- Carries the cable guide that travels up and down beside a drum and lays the turns; ten a year.
- Datum in plan: the cable's centre line is y = 0, and x runs along it toward the drum.
- Upright guide rods at (580, 100) and (830, 80). Each has a ball bush of 45 mm outside with a 74 mm flange and four M6 screws on a 60 mm circle.
- Ball screw, 25 mm, at (710, 85). Its nut has four M6 screws on a 51 mm circle.
- The guide's 8 mm cheek stands upright with its outer face at y = 33, from x = 780 to 915.
- The cable pulls up or down with 1 kN at most.
- The housing's wall is a cylinder of radius 1,046 about (428, −835).
- Travel 860 mm, in dusty air.

The two bushes must stay parallel or the carriage jams. I use one flat plate. After the guide's cheek is welded on, I bore both 45 mm seats and skim the face under the flanges of the bushes and the ball nut in the same setting. The flanges set all three square, so the weld can't pull them out of line.

The load is small: 1 kN at most 200 mm from the ball screw, which holds the carriage up, or 0.2 kN m. Even if the 37 mm of plate left across a bush's seat took all of that, it would see about 145 MPa, against a yield of 355. Thread length settles the thickness instead. In 15 mm S355 an M6 screw holds over at least two diameters, so the twelve screws need no nuts underneath.

The outline runs about 2 mm outside the bush flanges. Its outer corner is rounded at 35 mm and passes the housing's wall with about 7 mm to spare. On the cable's side it narrows to a straight edge, 130 mm long, where the cheek is welded.

A 28 mm hole lets the screw through with 1.5 mm all round, so only the nut touches it.

CAD program (CadQuery, mm):

```python
"""Carriage plate."""

import math
import cadquery as cq

FLEET_L = 915
THROAT_W = 50
CHEEK_T = 8
TRUMPET_L = 135
WIND_RODS = ((580, 100), (830, 80))
WIND_SCREW = (710, 85)
CARRIAGE_T = 15
BUSH_D = 45
BUSH_FLANGE_D = 74
BUSH_PCD = 60
NUT_PCD = 51


def outline(*corners, thickness):
    """A polygonal plate, top face at z = 0; a third number rounds that corner."""
    body = cq.Workplane("XY").polyline([c[:2] for c in corners]).close().extrude(-thickness)
    for x, y, radius in (c for c in corners if len(c) > 2):
        body = body.edges(cq.selectors.NearestToPointSelector((x, y, -thickness / 2))).fillet(radius)
    return body


def polar(r, angle):
    return r * math.cos(math.radians(angle)), r * math.sin(math.radians(angle))


def circle_of(d, count, start=0, centre=(0, 0)):
    return [(centre[0] + x, centre[1] + y) for x, y in (polar(d / 2, start + 360 * k / count) for k in range(count))]


(x0, y0), (x1, y1), edge, r = *WIND_RODS, THROAT_W / 2 + CHEEK_T, BUSH_FLANGE_D / 2 + 2
plate = outline(
    (x0 - r, y0 - r, 30),
    (x0 - r, y0 + r + 3, 30),
    (x1 + r, y1 + r - 3, 35),
    (x1 + r, y1 - 15),
    (FLEET_L - 5, edge),
    (FLEET_L - TRUMPET_L, edge),
    thickness=CARRIAGE_T,
)
small_holes = circle_of(NUT_PCD, 4, 45, WIND_SCREW) + [at for rod in WIND_RODS for at in circle_of(BUSH_PCD, 4, 45, rod)]
cutters = (
    cq.Workplane("XY")
    .pushPoints(WIND_RODS).circle(BUSH_D / 2).extrude(-CARRIAGE_T)
    .pushPoints([WIND_SCREW]).circle(28 / 2).extrude(-CARRIAGE_T)
    .pushPoints(small_holes).circle(6 / 2).extrude(-CARRIAGE_T)
)

result = plate.cut(cutters)
```
